This pin joins a lifting magnet to its shackle and has to come out for service. Positions are from the magnet's centre plane.

It passes through 13.3 mm holes in two steel poles, each from 5 to 21 mm out, and through the shackle's eyes, 13.5 mm holes from 25 to 38 mm out on either side. Shackle and pin together can shift 4 mm sideways. Magnets lie 9 mm from the pin's axis between the poles.

One end needs a stop against the eye. The other is secured by a washer 2.5 mm thick with a 15 mm bore and a 3.2 mm split pin, with 1 mm of end play. The proof load, 11,770 N, is shared by the two eyes and must leave no bend. The lifter's total width, with the pin's shift but without the lever, may not exceed 110 mm; its body is 90 mm wide. Annual need: 3,000.

The pin bends more than it shears. With the shackle shifted fully to one side, the middle of the far eye is 22.5 mm from the middle of its pole. Half the proof load there gives 5,885 × 22.5 = 132 Nm, or about 615 MPa in a 13 mm pin. 42CrMo4 bar, bought quenched and tempered, yields at 750 MPa or more in this size, so the pin stays straight. The same diameter leaves 2.5 mm to the magnets.

It is turned in one piece with a head 18 mm across, which overlaps the eye's hole by at least 2 mm all round. The head is only 3 mm thick, to keep the lifter narrow.

The split pin's hole is 81.1 mm from the head: 76 mm over the eyes, 1 mm of play, 2.5 mm of washer and half the hole. It is drilled in a jig. The shank is 88 mm long, so about 5 mm of metal remains beyond the hole. Both ends are chamfered 0.5 mm, and the zinc plating is baked.

CAD program (FreeCAD, mm):

```python
"""Shackle pin. z = 0 is the underside of the head, 38 mm from the magnet's centre plane; the shank runs toward -z."""

import FreeCAD as App
import Part
from FreeCAD import Vector

PIN_D = 13
EYE_Y = 31.5
EYE_W = 13
PIN_L, PIN_HEAD_D, PIN_HEAD_H = 88, 18, 3
PIN_Y = EYE_Y + EYE_W / 2
EYE_PLAY = 1
WASHER_T = 2.5
SPLIT_D = 3.2
SPLIT_AT = 2 * PIN_Y + EYE_PLAY + WASHER_T + SPLIT_D / 2
CHAMFER = 0.5

head = Part.makeCylinder(PIN_HEAD_D / 2, PIN_HEAD_H)
shank = Part.makeCylinder(PIN_D / 2, PIN_L, Vector(0, 0, -PIN_L))
split_hole = [
    Part.makeCylinder(SPLIT_D / 2, PIN_D, Vector(0, 0, -SPLIT_AT), Vector(0, side, 0))
    for side in (-1, 1)
]

pin = head.fuse(shank)
end_edges = [
    e
    for e in pin.Edges
    if any(abs(e.CenterOfMass.z - z) < 1e-6 for z in (-PIN_L, PIN_HEAD_H))
]
result = pin.makeChamfer(CHAMFER, end_edges).cut(split_hole)

Part.show(result)
```
